Two of these trays, end to end, carry the lower run of an energy chain for 2,660 mm beside a machine's rail beam. Take the beam's side face, the centre of its 8 mm slot and the tray's near end as datum. M6 slot nuts can sit anywhere along the slot, except where flush M8 screws cross it, 1,130 along the near tray and 1,050 along the far one. The chain is 78 wide and 30 high, weighs 0.75 kg/m with its cables, and runs with its middle 57 from the face and its underside 38 below the slot; it must not rub on screw heads. In the far tray the chain's end link needs two M5 holes, 50 apart across the chain, at 880 along. A mains inlet needs M5 holes on the chain's middle at 1,245 and 1,315, and an earth lug an M6 hole at 1,130, 79 from the face. Hands reach in when cables are laid. We need 120 a year, all alike.

A long trough with a few holes is a job for 2 mm DC01 sheet, laser-cut and bent. Each tray is 1,330 long, half of the run, and both have the same holes; the floor holes in the near one stay empty.

The trough is 82 wide inside, which leaves the chain 2 on each side, between walls 30 high. The inner wall does not lie against the beam. At its top it steps back 14 mm over a ledge and then rises as a flange against the beam's face. The M6 screws go through this flange, above the ledge, so their heads stand about 12 clear of the chain's side.

Three screws, 500 apart, hold each tray. The coat is masked around their holes, so that they earth the tray to the beam. All cut edges are broken by 0.3, open holes included, because hands and cables pass over them.

The part in build123d (millimetres):

```python
"""Chain tray. Its origin lies on the rail beam's face at the tray's near end, level with the tray's underside and so 40 below the slot's centre; the tray runs along +y and lies toward -x. Its coat is masked round the screw holes, which earth it."""

from collections import namedtuple
from build123d import *

Z = Vector(0, 0, 1)
CLEARANCE = {3: 3.4, 4: 4.5, 5: 5.5, 6: 6.6, 8: 9, 10: 11}
SUNK_HEAD = 2.24  # ISO 10642 head, in thread diameters
LIGHT, LIGHT_R = 2, 2
EDGE_BREAK = 0.3  # on cut edges that a hand meets, of pieces too large to be tumbled
TABLE_W = 1300
LEG = 80
LEG_X = (TABLE_W - LEG) / 2
TRACK = 60
TRACK_Z = 115
TRAY_W, TRAY_Z, TRAY_Y, TRAY_L, TRAY_WALLS = 100, 105, 120, 1330, (30, 55)
TRAY_YS, TRAY_SCREW_PITCH = (TRAY_Y, TRAY_Y + TRAY_L), 500  # two like lengths
TRAY_X = -LEG_X - TRACK / 2
LINK_W = 78
LINK_L = 60
LINK_HOLES = 50
TROUGH_W = LINK_W + 4
CHAIN_X = TRAY_X - TRAY_W + LIGHT + TROUGH_W / 2
CHAIN_FIXED_Y = 2300
INLET, INLET_HOLES = (70, 100, 65), 70
BUTTON_HOLE = 22.3
BUTTON_NOTCH = (3.2, 24.1)
Bore = namedtuple("Bore", "at along d depth tap tap_depth sink pitch", defaults=(0, 0, 0, 0))


def row(count, pitch, centre=0):
    return [centre + (k - (count - 1) / 2) * pitch for k in range(count)]


def clear(m, at, along, depth, sunk=False):
    return Bore(Vector(at), along, CLEARANCE[m], depth, sink=SUNK_HEAD * m * sunk)


def drill(bores):
    """Cuts the holes out of the part that is being built."""
    tools = []
    for b in bores:
        mouth = Plane(b.at, z_dir=b.along)
        if b.depth > b.tap_depth:
            tools.append(Solid.make_cylinder(b.d / 2, b.depth, mouth))
        if b.tap:
            tools.append(Solid.make_cylinder(b.tap / 2, b.tap_depth, mouth))
        if b.sink:
            tools.append(Solid.make_cone(b.sink / 2, b.d / 2, (b.sink - b.d) / 2, mouth))
    if tools:
        add(tools, mode=Mode.SUBTRACT)


def fold(points, t, r, plane, span):
    """Sheet folded square along its mid-line points on the plane, between two offsets from that plane."""
    line = [Vector(p) for p in points]
    ways = [(b - a).normalized() for a, b in zip(line, line[1:])]
    normals = [Z.cross(w) for w in ways]
    shifts = [normals[0], *(a + b for a, b in zip(normals, normals[1:])), normals[-1]]
    left, right = ([p + s * (side * t / 2) for p, s in zip(line, shifts)] for side in (1, -1))
    with BuildSketch(plane.offset(span[0])) as section:
        Polygon(*[(p.X, p.Y) for p in right + left[::-1]], align=None)
        for k in range(1, len(line) - 1):
            inner, outer = (left[k], right[k]) if ways[k - 1].cross(ways[k]).Z > 0 else (right[k], left[k])
            for corner, radius in ((inner, r), (outer, r + t)):
                fillet(section.vertices().sort_by_distance(corner)[0], radius)
    extrude(section.sketch, amount=span[1] - span[0], dir=plane.z_dir)


def pierce(plane, depth, rounds=(), slots=(), keyed=()):
    """Cuts round holes (x, y, d), slots (x, y, length, width, angle) and button holes (x, y), notched at +y, from the plane inward."""
    with BuildSketch(plane) as openings:
        for x, y, d in rounds:
            with Locations((x, y)):
                Circle(d / 2)
        for x, y, length, width, angle in slots:
            with Locations((x, y)):
                SlotOverall(length, width, rotation=angle)
        for x, y in keyed:
            with Locations((x, y)):
                Circle(BUTTON_HOLE / 2)
                Rectangle(BUTTON_NOTCH[0], BUTTON_NOTCH[1] - BUTTON_HOLE / 2, align=(Align.CENTER, Align.MIN))
    extrude(openings.sketch, amount=-depth, mode=Mode.SUBTRACT)


def break_edges(sheet, t, size, open_holes=False):
    """Chamfers both sides of each cut of the sheet that is being built; round holes only if they stay open. Size 0 leaves it as the laser cuts it."""
    if size:
        narrow = {face: face.area < 0.51 * t * sum(edge.length for edge in face.edges()) for face in sheet.faces()}
        cuts = {edge for face, is_cut in narrow.items() if is_cut for edge in face.edges()}
        chamfer([edge for face, is_cut in narrow.items() if not is_cut for edge in face.edges() if edge in cuts and (open_holes or not edge.is_closed)], size)


def top_of(z):
    return Plane.XY.offset(z)


def facing_x(x):
    """The plane at x, seen from +x: its coordinates are y and z."""
    return Plane.YZ.offset(x)


TRAY_SCREWS = row(3, TRAY_SCREW_PITCH, TRAY_L / 2)
FIXED_LINK_Y = CHAIN_FIXED_Y + LINK_L / 2
INLET_Y = TRAY_YS[1] + TRAY_L - INLET[1] / 2
TRAY_EARTH = Vector(CHAIN_X - 22, INLET_Y - 150, TRAY_Z + LIGHT)
TRAY_FLOOR_HOLES = [(x, FIXED_LINK_Y) for x in row(2, LINK_HOLES, CHAIN_X)] + [(CHAIN_X, y) for y in row(2, INLET_HOLES, INLET_Y)]
edge = EDGE_BREAK

mid = LIGHT / 2
outside, inside, ledge = mid - TRAY_W, mid - TRAY_W + TROUGH_W + LIGHT, TRAY_WALLS[0] - mid  # the ledge keeps the chain off the screws' heads
with BuildPart() as tray:
    fold([(outside, TRAY_WALLS[0]), (outside, mid), (inside, mid), (inside, ledge), (-mid, ledge), (-mid, TRAY_WALLS[1])], LIGHT, LIGHT_R, Plane.XZ, (-TRAY_L, 0))
    pierce(facing_x(0), LIGHT, [(y, TRACK_Z + TRACK / 2 - TRAY_Z, CLEARANCE[6]) for y in TRAY_SCREWS])
    pierce(top_of(LIGHT), LIGHT, [(x - TRAY_X, y - TRAY_YS[1], CLEARANCE[5]) for x, y in TRAY_FLOOR_HOLES])
    drill([clear(6, TRAY_EARTH - (TRAY_X, TRAY_YS[1], TRAY_Z), -Z, LIGHT)])
    break_edges(tray, LIGHT, edge, open_holes=True)  # the near tray's floor holes stay empty

result = tray.part
```
